This panel closes the lower end wall of a robot cell beneath the crate conveyor, so that nobody can reach in under the belt. Sizes are from the cell's centreline (left is negative) and the floor.

- The wall behind has M5 threads at x = −20 and −420, each at 290 and 440 mm high.
- Neighbouring panels end at x = −590 on the left and begin at x = 26 on the right. Those above begin at 471 mm. The wall's lower edge is at 165 mm.
- The conveyor passes through the wall between two webs, with inner faces at x = −508 and −82 and lower edges at 489 mm. Its returning belt runs at 526 mm.

Behind the wall the robots are more than 120 mm away, for which ISO 13857 allows slots up to 20 mm. The panel is hosed daily and comes off for cleaning. Fifty a year.

A plain rectangle up to the seam at 470 mm would leave 56 mm open under the belt, far over the 20 mm allowed. So the panel gets a tongue that rises between the conveyor's webs to 508 mm. That leaves 18 mm to the belt and 5 mm to each web. The webs' lower edges stand 19 mm above the rest of the panel, so that gap is within the limit too.

The rest is a flat sheet from x = −589 to 25, with a 1 mm seam to its neighbours. Four 5.5 mm holes take the M5 screws. The tongue's upper corners have a radius of 6 mm and its roots 3 mm.

I use 2 mm of 304. It carries nothing but itself. It is laser cut in one pass and needs no fold, so it lies flat on the wall and is easy to lift off.

The part in CadQuery (millimetres):

```python
"""Middle panel."""

import cadquery as cq

BOTTOM = 165
SKIN = 2
SEAM = 1
PANEL_SEAM_X = 25
PANEL_SEAM_Z = 470
LEFT_SEAM_X = -590
GATE_GAP = 18
MIDDLE_SCREWS = [(x, z) for x in (-20, -420) for z in (290, 440)]
BELT = 10
BELT_GAP = 3
WRAP = 52
WIDE = dict(centre=-295, width=420, top=650)
CLEAR = {3: 3.4, 4: 4.5, 5: 5.5, 6: 6.6, 8: 9, 10: 11, 12: 13.5}


def gate_tongue(belt):
    """It rises between a conveyor's webs toward the returning belt; its left, right and top."""
    left, right = (belt["centre"] + s * (inner(belt) - 5) for s in (-1, 1))
    return left, right, shaft_level(belt) - WRAP - BELT - GATE_GAP


def inner(belt):
    return belt["width"] / 2 + BELT_GAP


def shaft_level(belt):
    return belt["top"] - BELT - WRAP


left = LEFT_SEAM_X + SEAM
tongue_left, tongue_right, tongue_top = gate_tongue(WIDE)

result = (
    cq.Workplane("XZ")
    .polyline([
        (left, BOTTOM),
        (PANEL_SEAM_X, BOTTOM),
        (PANEL_SEAM_X, PANEL_SEAM_Z),
        (tongue_right, PANEL_SEAM_Z),
        (tongue_right, tongue_top),
        (tongue_left, tongue_top),
        (tongue_left, PANEL_SEAM_Z),
        (left, PANEL_SEAM_Z),
    ])
    .close()
    .pushPoints(MIDDLE_SCREWS)
    .circle(CLEAR[5] / 2)
    .extrude(-SKIN)
    # the tongue's root
    .edges("|Y")
    .edges(cq.selectors.BoxSelector(
        (tongue_left - 1, -1, PANEL_SEAM_Z - 1),
        (tongue_right + 1, SKIN + 1, PANEL_SEAM_Z + 1),
    ))
    .fillet(3)
    # the tongue's top corners
    .edges("|Y")
    .edges(">Z")
    .fillet(6)
)
```
